A mower deck slides up and down on two upright guide rods. Each rod is planted in the deck, and this part holds its foot.

Heights are from the underside of the deck's 3 mm top sheet:
- The part is welded to that underside, below a 26 mm hole.
- Three upright keels of 9.5 mm steel, 35 mm high where they meet the part, are welded to its side. They run forward, rearward and outward, and lead the rod's bending into the deck's ribs and skirt, since the thin sheet can't take it alone.
- Rod: 24.4 mm in diameter, removable, with an M10 thread in its foot. A countersunk M10 screw (ISO 10642, head 22.4 mm) pulls it down from below.
- Across a 35 degree bank the deck leans on the rod with 360 N, taken by a bush 296 mm above the datum at the lowest cut. The screw must not take this bending.
- A blade sweeps past 45 mm below the datum, so nothing may hang lower.
- Wet grass and grit.
- Two a machine, 600 a year.

The rod needs a deep socket, so that its sides carry the bending and the screw only clamps. I turn the boss from 50 mm S235 bar, 36 mm high, which leaves 9 mm over the blade.

The socket is 28 mm deep and 24.48 mm wide, 0.08 mm over the rod. About its middle the moment is 360 N × 310 mm = 112 N m. The edge pressure is 6 × 112,000 / (24.4 × 28²) = 35 MPa, which mild steel stands easily. The wall round it is 12.8 mm, stout enough to weld to.

Below the socket 8 mm remains. An 11 mm hole passes the screw, and a countersink takes its head flush, so nothing protrudes toward the blade.

A chamfer at the socket's mouth guides the rod in. The boss is coated with the deck, its bore masked.

The part in FreeCAD (millimetres):

```python
"""Rod boss."""

import FreeCAD as App
import Part
from FreeCAD import Vector

CLEAR = {3: 3.4, 4: 4.5, 5: 5.5, 6: 6.6, 8: 9, 10: 11, 14: 15.5, 16: 17.5, 20: 20.5}  # holes that screws pass
ROD_D = 24.4
ROD_SCREW = 10
ROD_BOSS_D, ROD_BOSS_H, ROD_SOCKET, SINK_D = 50, 36, 28, 22.4  # for a countersunk M10 of ISO 10642


def section(profile):
    """The half section (radius, z) of a round piece, ready to revolve."""
    points = [Vector(x, 0, z) for x, z in profile]
    return Part.Face(Part.makePolygon(points + points[:1]))


r, socket, hole, sink = ROD_BOSS_D / 2, ROD_D / 2 + 0.04, CLEAR[ROD_SCREW] / 2, SINK_D / 2
foot = section([
    (socket, -0.8),
    (socket + 0.8, 0),
    (r, 0),
    (r, 1 - ROD_BOSS_H),
    (r - 1, -ROD_BOSS_H),
    (sink, -ROD_BOSS_H),
    (hole, sink - hole - ROD_BOSS_H),
    (hole, -ROD_SOCKET),
    (socket, -ROD_SOCKET),
]).revolve(Vector(0, 0, 0), Vector(0, 0, 1), 360)

result = foot
Part.show(result)
```
